The half-bridge converter of a 400 W supply needs a series choke of 40 µH that carries up to 3 A at around 150 kHz. It is soldered to the main board and stands in moving air.

Take the midpoint between its two 1.3 mm holes as origin; the holes are 7.5 mm apart, across the airflow. Along the flow, an aluminium heat sink ends 6.5 mm away on one side and a transformer begins 7.2 mm away on the other. Across it, there is 9.1 mm to the main transformer and 10.1 mm to a circuit card. The card's pin header stands on the board in front of it, its body 2.5 mm high and 7.6 mm away, its bent pins 4.5 mm high and 8.4 mm away. The case floor is 31 mm from the board. The choke's own pins are at several hundred volts, so the core must keep its distance from them. The board is 1.6 mm thick. Make it for 60,000 a year.

Height is plentiful here and floor area is not, so the winding stands upright in a ferrite core. Ferrite keeps the loss at 150 kHz to about 1 W. It is bought as a wound part on a bobbin.

The footprint is 12 mm along the flow and 13 mm across, inside the 13.7 × 16.7 mm that is free at the board, and the height is 16 mm. The foot clears the card's pin header by 1.1 mm, and the core clears the header's pins by 1.9 mm. The bobbin's foot is 3.5 mm high and lifts the core that far off the board and the pins' solder points.

Above the foot the core is 8 mm deep. The winding, 10.3 mm in diameter, bulges out of it by 1.2 mm on both open sides, where the air reaches it. Two 1 mm pins at 7.5 mm spacing pass through the board and stand 1.4 mm out on the far side.

The model, in CadQuery:

```python
"""Resonant choke. A taped ferrite core round an upright winding, on the foot of a bobbin with two pins."""

import cadquery as cq

PCB = 1.6
SINK_PIN = 1.5
KINK = 3.4
LEAD_OUT = 1.4
PRIMARY_PINS = 24
SECONDARY_PINS = 13
BOBBIN = 3.5
HEADER = 2.54
HEADER_WAYS = [0, 1, 2, 7, 12, 13, 16, 18, 19, 21, 23, 24, 25, 26, 27, 28, 29, 30, 32]      # gaps beside the high-voltage pins
LEADS = {                                       # u, v and diameter, in the order of the pin numbers
    "bridge": [(u * 5.08, 0, 1.2) for u in (-1.5, -0.5, 0.5, 1.5)],
    "switch": [(-2.54, 0, 0.9), (0, -KINK, 0.9), (2.54, 0, 0.9)],
    "rectifier": [(-2.54, 0, 0.9), (0, -2.5, 0.9), (2.54, 0, 0.9)],
    "diode": [(-2.54, 0, 0.9), (2.54, 0, 0.9)],
    "filter": [(u, v, 1) for v in (-5, 5) for u in (-4.5, 4.5)],
    "boost": [(-5, 5.5, 1.2), (5, 5.5, 1.2)],
    "resonant": [(0, 3.75, 1), (0, -3.75, 1)],
    "bulk": [(22.5, 5, 1), (22.5, -5, 1)],
    "main": [(-10.5, 11.5, 1), (-10.5, 7, 1)] + [(10.5, v, 1.6) for v in (10.5, 7, 1.75, -1.75, -7, -10.5)],
    "standby": [(-5.5, v, 0.7) for v in (6, 2, -2, -6)] + [(5.5, 4, 0.8), (5.5, -4, 0.8)],
    "relay": [(2.3, -2.35, 0.9), (9.3, -2.35, 0.9), (-9.2, 2.35, 0.9), (-9.2, -2.35, 0.9)],
    "fuse": [(0, 0, 0.8), (0, 5.08, 0.8)],
    "thermistor": [(-1.27, 0, 0.5), (1.27, 0, 0.5)],
    "header": [(way * HEADER, 0, 0.8) for way in HEADER_WAYS],
    "primary sink": [(s * PRIMARY_PINS / 2, 0, SINK_PIN) for s in (-1, 1)],
    "secondary sink": [(s * SECONDARY_PINS / 2, 0, SINK_PIN) for s in (-1, 1)]}


def leads(kind, top):
    pins = cq.Workplane("XY", origin=(0, 0, top))
    for u, v, d in LEADS[kind]:
        pins = pins.moveTo(u, v).circle(d / 2).extrude(-(top + PCB + LEAD_OUT))
    return pins


kind = "resonant"
length = 12
width = 13
depth = 8
height = 16

foot = cq.Workplane("XY").box(length, width, BOBBIN, centered=(True, True, False))
ferrite = (
    cq.Workplane("XY", origin=(0, 0, BOBBIN))
    .box(depth, width, height - BOBBIN, centered=(True, True, False))
)
winding = (
    cq.Workplane("XY", origin=(0, 0, (height + BOBBIN) / 2))
    .cylinder(0.65 * (height - BOBBIN), 0.43 * min(length, width))
)

result = foot.union(ferrite).union(winding).union(leads(kind, 0))
```
